- Carries surge current from a line blade to a solder joint on a varistor, and must spring away when that joint melts at 138 °C.
- Datum: the joint's centre and the cartridge's middle plane. The joint is 5 × 12 mm, its top 4.9 mm from the plane.
- The blade's far face is 19.4 mm from the joint's centre; its width runs from 2.5 to 6.5 mm off the plane.
- A sprung plastic shield waits on the side away from the blade and pushes towards it with 5 N. The leaf must hold it back while soldered, then let its 0.8 mm plate through, up to 5.9 mm from the plane.
- The cover's inner wall is 7.8 mm from the plane.
- Surge: 40 kA, 20,000 A²s, starting at 85 °C. The joint must not melt from that.
- 400,000 a year.

It has to be both conductor and spring, hence phosphor bronze strip, stamped, bent and tinned.

- At 14 × 0.3 mm it has 4.2 mm². A 40 kA pulse warms it by about 40 K, to 125 °C, still below 138.
- Thin strip bends easily: the root is formed more open than its soldered position, so the leaf is pressed down for soldering and lifts by itself later. It needs 1 mm to clear the shield; 4° at its root gives at least 1.1 mm over the joint.
- The free end turns up at 45° for 1.4 mm. The shield's nose bears under this ramp, and its push helps to lift the leaf once the solder is soft.
- The 5 N shears the 60 mm² joint at only 0.08 MPa on average; the peel at its edge is to be tested.
- The other end folds down along the blade's far face, where its 14 mm width gives a long soldered lap.

CAD program (build123d, mm):

```python
"""Disconnect leaf."""

from math import cos, radians, sin
from build123d import *

MODULE = 18
DIVIDER = 1
VARISTOR_T = 3.3
ELECTRODE_T = 0.3
PAD = (5, 12)
PAD_H = 0.3
SOLDER_T = 0.2
VARISTOR_X = DIVIDER / 2 + ELECTRODE_T
PLATE_X = VARISTOR_X + VARISTOR_T
PAD_X = PLATE_X + ELECTRODE_T + PAD_H
LEAF_T = 0.3
LEAF_R = 0.6
LEAF_W = 14
LEAF_TIP = 1.4
LEAF_RAMP = 45
BLADE_T = 1
BLADE_W = 4
BLADE_X = MODULE / 4
BLADE_Y = 18.9
BLADE_IN, BLADE_OUT = BLADE_X - BLADE_W / 2, BLADE_X + BLADE_W / 2


def bent_strip(path, thickness, radius, width, at=0):
    """Sheet bent along a centre line in the XZ plane."""
    with BuildSketch(Plane.XZ.offset(-at - width / 2)) as section:
        with BuildLine():
            FilletPolyline(*path, radius=radius + thickness / 2)
        trace(line_width=thickness)
    extrude(section.sketch, width, dir=(0, -1, 0))


def leaf_path():
    foot, root, tip = PAD_X + SOLDER_T + LEAF_T / 2, BLADE_Y + (BLADE_T + LEAF_T) / 2, radians(LEAF_RAMP)
    return [(-PAD[0] / 2 - LEAF_TIP * cos(tip), foot + LEAF_TIP * sin(tip)), (-PAD[0] / 2, foot), (PAD[0] / 2 + 0.5, foot),
            (root, BLADE_OUT + LEAF_R + LEAF_T), (root, BLADE_IN + 0.5)]


# Drawn as soldered down; it springs off the pad when the solder melts
with BuildPart() as leaf:
    bent_strip(leaf_path(), LEAF_T, LEAF_R, LEAF_W)

result = leaf.part
```
